Needed: 100,000 a year of a spacer for damper valves, two in each shock absorber. It is clamped on an 8 mm stud and looks after a check disc. Heights are from the valve face.

- The disc is 0.5 mm thick, with tabs that leave an 11.8 mm hole and a 16.5 mm window beyond them. It needs guiding and 1 mm of lift, with oil free to pass the window.
- A coil spring on the disc, 16.8 mm inside and 20 mm outside, needs a seat at 12.5 mm.
- At 15.5 mm comes the rod's shoulder, 11.93 mm across, with a 0.4 mm radius at the stud's root. In the other valve, an M8 nut sits there.
- The clamp force is about 12 kN.
- On the rod, a 24 mm rubber bumper also bears at 15.5 mm, with up to 5.1 kN: a 3 kN pull on the shock absorber's eyes, and 2.1 kN from its main spring at full preload.
- The surrounding bore is 27 mm, full of oil.

Three jobs give three diameters, each larger than the last, so the part can be cold formed from C10C without undercuts and its web pierced out.

The 11.5 mm hub guides the tabs. At 1.5 mm it steps out to a 15.5 mm barrel, which stops the disc after 1 mm yet stays inside the window, so oil gets past. A 25 mm flange, 3 mm thick, seats the spring and carries the bumper. If all 5.1 kN acted at the bumper's edge, the flange would see 5,100 × 4.25 / (π × 15.5 × 3² / 6) = 297 MPa, too much for soft C10C. But rubber spreads the load over its face, from the rod out to 24 mm. Then 3,960 N falls outside the barrel, 2.28 mm out on average, and gives 3,960 × 2.28 / 73 = 124 MPa, which the flange bears.

The bore is 8.2 mm, with a 0.4 mm chamfer at the flange end. Without the chamfer, the bore's edge would ride on the stud's root radius instead of seating on the shoulder. The remaining seat takes 12,000 / 48 = 249 MPa.

The model, in CadQuery:

```python
"""Stop collar. Guides the check disc, ends its lift and seats its spring; on the rod it also carries the rebound bumper."""

import cadquery as cq

HUB_D = 11.5
STACK_BORE = 8.2
DISC_T = 0.5
DISC_LIFT = 1
CHECK_L = 12
BARREL_D, FLANGE_D, FLANGE_T = 15.5, 25, 3
ROOT_RELIEF = 0.4  # the stop collar's chamfer clears the radius at the root of the rod's stud
STOP_COLLAR_L = DISC_T + CHECK_L + FLANGE_T

collar = cq.Workplane("XY").circle(HUB_D / 2).extrude(STOP_COLLAR_L)
for d, z in ((BARREL_D, DISC_T + DISC_LIFT), (FLANGE_D, DISC_T + CHECK_L)):
    collar = collar.union(cq.Workplane("XY", origin=(0, 0, z)).circle(d / 2).extrude(STOP_COLLAR_L - z))

result = (
    collar.cut(cq.Workplane("XY").circle(STACK_BORE / 2).extrude(STOP_COLLAR_L))
    .faces(">Z")
    .edges(cq.selectors.RadiusNthSelector(0))
    .chamfer(ROOT_RELIEF)
)
```
